- Outer half of a telescopic ratchet link between a crimper's handles. It guides a toothed rack and carries the pawl.
- Datum: the 4 mm pin that joins it to one handle, y along the link.
- Rack: 2.66 mm thick, back at x = -21.24, front at x = -14.7. Its back edges are chamfered 0.65 mm, to clear inside bends of up to that radius. It slides 25 mm; its tip is at y = 12 when fully extended. Teeth face +x.
- Pawl: 2.7 mm thick, on a shaft at (-10.4, 6.2) with journals of 4.05 mm (front) and 2.85 mm (rear). It swings 62° either way inside a 6.4 mm radius and needs a stop; its hub's radius is 3.5 mm.
- The pawl's spring hooks to a 1.5 mm pin at (-2, -7).
- Room between the handle's walls: 8.56 mm.
- Load: 640 N along the link; the pawl then thrusts 950 N on its shaft.
- 50,000 a year.

The rack needs a back to lean on, two sides and a keeper in front, while the pawl needs the front open. I fold a channel from 1.21 mm DC01 with 2.95 mm between its walls, 5.37 mm over all. Near the pawl it stays open. From y = 17.2 to the mouth at 39.2 a lip folds across the front, 0.5 mm from the rack. With the link extended, the rack still has 27 mm inside.

Both walls widen into a lobe for the handle's pin, the pawl's shaft and the spring's pin. The shaft's holes are 4.2 and 3 mm. If the walls share the thrust, the smaller bears 475 / (1.21 × 2.85) = 138 MPa. Soft sheet folds well but would wear there, so the finished part is case-hardened.

A half-sheared peg, 2 mm wide and 0.7 mm high, stands 4.8 mm from the shaft. It clears the hub and stops the pawl. A progressive die makes it all, with the lip wiped last over a mandrel.

The part in OpenSCAD (millimetres):

```openscad
// Ratchet housing.

$fn = 96;
eps = 0.01;

PLAY = 0.1;
END_PIN = 4;
PEG = 2;
CASE = 1.21;
CASE_BEND = 0.65;
CASE_GAP = 2.95;
CASE_BACK = -22.5;
CASE_EDGE = -11.8;
CASE_END = -9.5;
CASE_MOUTH = 39.2;
LOBE_TOP = 14.6;
LIP_X = -14.2;
LIP_END = 17.2;
LIP_GAP = 0.3;
PAWL_AT = [-10.4, 6.2];
FRONT_BEARING = 4.2;
REAR_BEARING = 3;
PAWL_REACH = 6.2;
PAWL_TIP = 0.2;
PAWL_FLANK = 14;
// the knob turns the pawl this far either way, until its nose or its lug meets a peg
LIFT = 62;
LIFT_STOP_R = 4.8;
LIFT_STOP_H = 0.7;
ANCHOR = [-2, -7];
ANCHOR_PIN = 1.5;

function turned(point, angle, about = [0, 0]) =
    let (p = point - about)
    about + [p.x * cos(angle) - p.y * sin(angle), p.x * sin(angle) + p.y * cos(angle)];

PAWL_POINT = PAWL_REACH + PAWL_TIP / sin(PAWL_FLANK);
LIFT_STOP_ANGLE = LIFT - PAWL_FLANK + asin((PEG / 2 + PAWL_POINT * sin(PAWL_FLANK)) / LIFT_STOP_R);
LIFT_STOP = turned(PAWL_AT - [LIFT_STOP_R, 0], -LIFT_STOP_ANGLE, PAWL_AT);
CASE_FOLD = CASE_BACK + CASE + CASE_BEND;
LIP_FOLD = LIP_X - CASE_BEND;
LOBE = [[-1, 12.8, 3], [4.4, 4, 4], [4.4, -3, 4], [0, CASE_END, 3]];
CASE_FRONT = [[CASE_EDGE, CASE_MOUTH, 0.6], [CASE_EDGE, LOBE_TOP, 0.6], each LOBE];
CASE_REAR = [
    [LIP_FOLD - 1.25, LIP_END, 1.2],
    [LIP_FOLD - 1.25, LOBE_TOP, 1.2],
    [CASE_EDGE, LOBE_TOP, 0],
    each LOBE
];

function xy(c) = [c.x, c.y];
function unit(v) = v / norm(v);

// The points of a corner p between its neighbours a and b, rounded to radius r.
function rounded(a, p, b, r) =
    r == 0 ? [p] :
    let (
        u = unit(a - p),
        v = unit(b - p),
        h = acos(u * v) / 2,
        m = unit(u + v),
        centre = p + m * r / sin(h),
        middle = atan2(-m.y, -m.x),
        sweep = -sign(cross(u, v)) * (180 - 2 * h),
        n = ceil($fn * abs(sweep) / 360)
    )
    [for (i = [0:n]) let (t = middle + sweep * (i / n - 0.5)) centre + r * [cos(t), sin(t)]];

// A polygon; a corner is its x, y and fillet radius.
module profile(corners) {
    n = len(corners);
    polygon([
        for (i = [0:n - 1])
            each rounded(
                xy(corners[(i + n - 1) % n]),
                xy(corners[i]),
                xy(corners[(i + 1) % n]),
                corners[i][2]
            )
    ]);
}

// A profile in x and z, extruded from y0 to y1.
module prism(corners, y0, y1) {
    translate([0, y1, 0])
        rotate([90, 0, 0])
            linear_extrude(y1 - y0)
                profile(corners);
}

// A flat stamping on z; a hole is a diameter and its places.
module blank(corners, thickness, z, holes = []) {
    translate([0, 0, z])
        linear_extrude(thickness)
            difference() {
                profile(corners);
                for (hole = holes, place = hole[1])
                    translate(place) circle(d = hole[0]);
            }
}

// The back of a channel, from where its walls end at x.
module fold(x, width, t, r, y0, y1) {
    back = x - r - t;
    outer = width / 2;
    inner = width / 2 - t;
    prism([
        [x + t, -outer, 0],
        [back, -outer, r + t],
        [back, outer, r + t],
        [x + t, outer, 0],
        [x + t, inner, 0],
        [back + t, inner, r],
        [back + t, -inner, r],
        [x + t, -inner, 0]
    ], y0, y1);
}

CASE_HOLES = [[END_PIN + 2 * PLAY, [[0, 0]]], [ANCHOR_PIN, [ANCHOR]]];

half = CASE_GAP / 2;
ends = [[CASE_FOLD, CASE_END, 0], [CASE_FOLD, CASE_MOUTH, 0]];

module back() {
    fold(CASE_FOLD, CASE_GAP + 2 * CASE, CASE, CASE_BEND, CASE_END, CASE_MOUTH);
}

module front() {
    blank(concat(ends, CASE_FRONT), CASE, half, [each CASE_HOLES, [FRONT_BEARING, [PAWL_AT]]]);
}

module rear() {
    blank(
        [each ends, [LIP_FOLD, CASE_MOUTH, 0], [LIP_FOLD, LIP_END, 0], each CASE_REAR],
        CASE,
        -half - CASE,
        [each CASE_HOLES, [REAR_BEARING, [PAWL_AT]]]
    );
}

module lip() {
    prism([
        [LIP_FOLD - 1, -half - CASE, 0],
        [LIP_X + CASE, -half - CASE, CASE_BEND + CASE],
        [LIP_X + CASE, half - LIP_GAP, 0],
        [LIP_X, half - LIP_GAP, 0],
        [LIP_X, -half, CASE_BEND],
        [LIP_FOLD - 1, -half, 0]
    ], LIP_END, CASE_MOUTH);
}

// a half-sheared peg
peg_base = [LIFT_STOP.x, LIFT_STOP.y, -half - CASE];

module peg() {
    translate(peg_base) cylinder(d = PEG, h = CASE + LIFT_STOP_H);
}

module peg_pocket() {
    translate(peg_base - [0, 0, eps]) cylinder(d = PEG, h = LIFT_STOP_H + eps);
}

difference() {
    union() {
        back();
        front();
        rear();
        lip();
        peg();
    }
    peg_pocket();
}
```
